- Joins a robot's drive wheel to its gearbox.
- Datum: the face of the gearbox's output flange, outboard positive.
- Flange: 63 mm across, with seven M6 threads, 11 deep, and one 6 mm hole, all 45° apart on a 50 mm circle. A bought diamond pin, 4 mm shank and 6 mm head, goes in the eighth place. The gearbox's fixed nose ends at −6.
- Wheel: a 4 mm thick disc with a 66 mm centre hole and four 11 mm holes on a 90 mm circle for M10 studs. Its inner face lies at +24. Nuts on its back reach in to 70 mm from the axis.
- A cover seats at +37, held by an M5 screw on the axis.
- Loads: 105 N·m, reversing, and 560 N radial at +26.
- 120 a year; rain and mud.

At 120 a year I turn this from 6061-T6 bar and drill it on a mill, so no casting tool is needed.

A 63 mm socket, 4 mm deep, centres it on the flange and stays 2 mm clear of the gearbox's nose. The wheel sits on a 65.8 mm pilot against a flange of 116 mm, well inside the nuts.

That flange is 14 mm thick, which gives the M10 studs 1.4 diameters of thread. Behind it the neck narrows to 74 mm, 3 mm clear of the stud holes.

Seven M6 screws sit in 11 mm bores over a 12 mm web. Each carries 105 / 0.025 / 7 = 600 N. The eighth bore narrows to 4 mm for the pin's shank, which sets the angle and leaves centring to the socket. A blind M5 thread takes the cover's screw.

The part in OpenSCAD (millimetres):

```openscad
// Wheel hub. Centred on the gearbox's flange and clocked by its dowel; it carries the wheel's pilot and studs.
//
// z runs outboard from the robot's centre plane; the datum, the output flange's face, lies at z = 219.

$fn = 96;
eps = 0.01;

CLEAR = 6.6;  // M6
WHEEL_Y = 245;
RIM_SHEET = 2;
PILOT_D = 66;
PILOT_H = 13;
STUD_R = 45;
GEAR_SEAT = 189;
OUTPUT_D = 63;
OUTPUT_SCREW_R = 25;
DOWEL_SEAT_D = 4;
DOWEL_TURN = 22.5;
OUTPUT_FACE = GEAR_SEAT + 30;
HUB_D = 116;
HUB_FLANGE = 14;
HUB_NECK_D = 74;
HUB_RECESS = 4;
HUB_WEB = 12;
HUB_SINK_D = 11;
HUB_FACE = WHEEL_Y - RIM_SHEET;

HUB_BACK = OUTPUT_FACE - HUB_RECESS;
HUB_SEAT = OUTPUT_FACE + HUB_WEB;
CAP_FROM = HUB_FACE + PILOT_H;
HUB_OUTBOARD = [
    [PILOT_D / 2 - 1.1, CAP_FROM],
    [PILOT_D / 2 - 0.1, CAP_FROM - 1],
    [PILOT_D / 2 - 0.1, HUB_FACE],
    [HUB_D / 2 - 1, HUB_FACE],
    [HUB_D / 2, HUB_FACE - 1]
];
HUB_INBOARD = [
    [HUB_D / 2, HUB_FACE - HUB_FLANGE + 1],
    [HUB_D / 2 - 1, HUB_FACE - HUB_FLANGE],
    [HUB_NECK_D / 2, HUB_FACE - HUB_FLANGE],
    [HUB_NECK_D / 2, HUB_BACK + 0.5],
    [HUB_NECK_D / 2 - 0.5, HUB_BACK]
];
HUB_SOCKET = [
    [OUTPUT_D / 2 + 0.5, HUB_BACK],
    [OUTPUT_D / 2, HUB_BACK + 0.5],
    [OUTPUT_D / 2, OUTPUT_FACE]
];
CAP_TAP = [7.5, 9];  // depth of the thread and of its drill

function drill_point(d) = d / 2 / tan(70);

// A tapped hole that runs down from z = 0, with its drill's point.
module blind_thread(d, pitch, depths) {
    thread = depths[0];
    drill = depths[1];
    core = (d - pitch) / 2;
    rotate_extrude()
        polygon([
            [0, eps], [d / 2, eps], [d / 2, -thread], [core, -thread],
            [core, -drill], [0, -drill - drill_point(d - pitch)]
        ]);
}

// A hole through the web, sunk from the cap's face down to the screws' seat.
module sunk_hole(d) {
    translate([0, 0, OUTPUT_FACE - eps])
        cylinder(d = d, h = HUB_WEB + 2 * eps);
    translate([0, 0, HUB_SEAT])
        cylinder(d = HUB_SINK_D, h = CAP_FROM - HUB_SEAT + eps);
}

difference() {
    rotate_extrude($fn = 192)
        polygon(concat([[0, CAP_FROM]], HUB_OUTBOARD, HUB_INBOARD, HUB_SOCKET, [[0, OUTPUT_FACE]]));

    translate([0, 0, CAP_FROM])
        blind_thread(5, 0.8, CAP_TAP);

    // the dowel takes the first place, screws the other seven
    for (k = [0:7])
        rotate([0, 0, 45 * k + DOWEL_TURN])
            translate([OUTPUT_SCREW_R, 0, 0])
                sunk_hole(k == 0 ? DOWEL_SEAT_D : CLEAR);

    // studs
    for (k = [0:3])
        rotate([0, 0, 90 * k])
            translate([STUD_R, 0, HUB_FACE - HUB_FLANGE - eps])
                cylinder(d = 10, h = HUB_FLANGE + 2 * eps);
}
```
